This piece carries the membrane of a syringe filter and leads the filtrate out. Datum: z = 0 under the membrane, inlet side up.

- Membrane: PVDF, 13.0 mm, under a PP felt. Both rims are heat-sealed to your piece outside 10.4 mm diameter. It may span 0.6 mm at most.
- Inlet half, PP: round spigot 13.7 mm, ending at z = 0.13; flange underside at z = 0.8. The joint is permanent, tight, free of adhesive and made at any angle.
- Ring, PP, moulded later round your 15.2 mm rim. Its steel shuts off on your underside, z = −1.4, from 10.4 to 11.1 mm diameter.
- Needle hubs: 6% male cone, tip 3.925 to 3.990 mm, at least 7.5 mm long.

Pressure is 6.9 bar. Hold 35 µL at most. Expect alcohols, 25 kGy of gamma and 4 to 50 °C. We need 5 million a year.

PP welds to the inlet half and bears alcohol, so I use a radiation-stable medical grade, injection moulded with a straight pull.

Six ring grooves and two crossed channels, all 0.4 mm wide, drain the membrane. Its widest free circle is 0.57 mm, at the crossings. Over the 1.5 mm bore a 0.8 mm web with a cross slot keeps up the support. Bore, slots and grooves hold 31 µL.

Outside the grooves lies a flat seal seat 1.05 mm wide. The wall round it is 13.3 mm inside, so the 13.7 mm spigot melts 0.2 mm into it on each side under ultrasound. A 13.8 mm pilot centres the spigot first, and a groove beside the seat takes the flash. The wall's top at z = 0.8 stops the weld.

The plate is 1.4 mm thick under the seat and flat where the ring mould shuts off. The cone starts at 3.96 mm and is 8.8 mm long.

CAD program (CadQuery, mm):

```python
"""Outlet half."""

from math import radians, tan
import cadquery as cq

DRAFT, RIB_DRAFT = 1, 10
SLOPE = tan(radians(DRAFT))
RING_WIDTH = 4.8
RING_FRONT = 2.7
RING_BACK = RING_FRONT - RING_WIDTH
BACK_WINDOW_DEPTH = 0.7
DISC_D = 13.0  # nominal size of the filter
OPEN_D = 10.4  # 0.85 cm2 of open membrane
FLANGE_D = 15.2
SHOULDER = 0.8  # top of the wall and underside of the inlet half's flange
SEAT_D = DISC_D + 0.3  # the wall centres the discs
SHEAR = 0.2  # interference a side
SPIGOT_D = SEAT_D + 2 * SHEAR
PILOT_DEPTH, PILOT_PLAY, PILOT_FLARE = 0.2, 0.05, 0.05  # centres the spigot before it melts
CROWN = 0.1  # the underside swells downward to the cone; under the sealed rim it is flat, for the ring mould to shut off on
LUER_TAPER = 0.06
CONE_D, CONE_LENGTH, CONE_EDGE_R, CONE_ROOT_R = 3.96, 8.8, 0.2, 0.6
BORE_D = 1.5  # at the port
OUTLET_FACE = RING_BACK + BACK_WINDOW_DEPTH
TIP = OUTLET_FACE - CROWN - CONE_LENGTH
PORT_SPAN, PORT_DEPTH = 1.4, 0.8  # a cross slot in the web over the bore
GROOVES, GROOVE_PITCH, GROOVE_WIDTH, GROOVE_DEPTH = 6, 0.75, 0.4, 0.25

rim, seat, pilot = FLANGE_D / 2, SEAT_D / 2, SPIGOT_D / 2 + PILOT_PLAY
root, tip = ((CONE_D + LUER_TAPER * CONE_LENGTH) / 2, OUTLET_FACE - CROWN), (CONE_D / 2, TIP)
bore_at_tip = (BORE_D - (TIP + PORT_DEPTH) * SLOPE) / 2
shear_top = SHOULDER - PILOT_DEPTH - SHEAR - PILOT_PLAY
outer_groove = (OPEN_D - GROOVE_WIDTH) / 2

# Bore, cone, face, wall, shoulder, pilot, shear step, the trap for the weld's flash, and the seat
trap = (seat - GROOVE_DEPTH * SLOPE, -GROOVE_DEPTH), (seat - GROOVE_WIDTH + GROOVE_DEPTH * tan(radians(RIB_DRAFT)), -GROOVE_DEPTH)
section = cq.Sketch().polygon([
    (0, 0), (0, -PORT_DEPTH), (BORE_D / 2, -PORT_DEPTH), (bore_at_tip, TIP), tip, root, (OPEN_D / 2, OUTLET_FACE), (rim, OUTLET_FACE),
    (rim - (SHOULDER - OUTLET_FACE) * SLOPE, SHOULDER), (pilot + PILOT_FLARE, SHOULDER), (pilot, SHOULDER - PILOT_DEPTH),
    (seat + shear_top * SLOPE, shear_top), *trap, (seat - GROOVE_WIDTH, 0), (0, 0)])
for (x, z), radius in (
        (root, CONE_ROOT_R), (trap[0], GROOVE_DEPTH / 2), (trap[1], GROOVE_DEPTH / 2), (tip, CONE_EDGE_R)):
    section = section.reset().vertices(cq.selectors.NearestToPointSelector((x, z, 0))).fillet(radius)

# Concentric drain grooves
section = (
    section.reset()
    .push([(outer_groove - i * GROOVE_PITCH, -GROOVE_DEPTH / 2) for i in range(GROOVES)])
    .trapezoid(GROOVE_WIDTH, GROOVE_DEPTH, 90 - RIB_DRAFT, angle=180, mode="s")
    .reset()
)
outlet = cq.Workplane("XZ").placeSketch(section).revolve(360, (0, 0, 0), (0, 1, 0))

# Two channels cross the grooves and go through over the bore, so the membrane spans no more there than elsewhere
for length, depth, draft in ((2 * outer_groove, GROOVE_DEPTH, RIB_DRAFT), (PORT_SPAN, PORT_DEPTH, DRAFT)):
    narrowing = 2 * depth * tan(radians(draft))
    channel = (
        cq.Workplane("XY")
        .rect(length, GROOVE_WIDTH)
        .workplane(offset=-depth)
        .rect(length - narrowing, GROOVE_WIDTH - narrowing)
        .loft(ruled=True)
    )
    for angle in (45, 135):
        outlet = outlet.cut(channel.rotate((0, 0, 0), (0, 0, 1), angle))

result = outlet
```
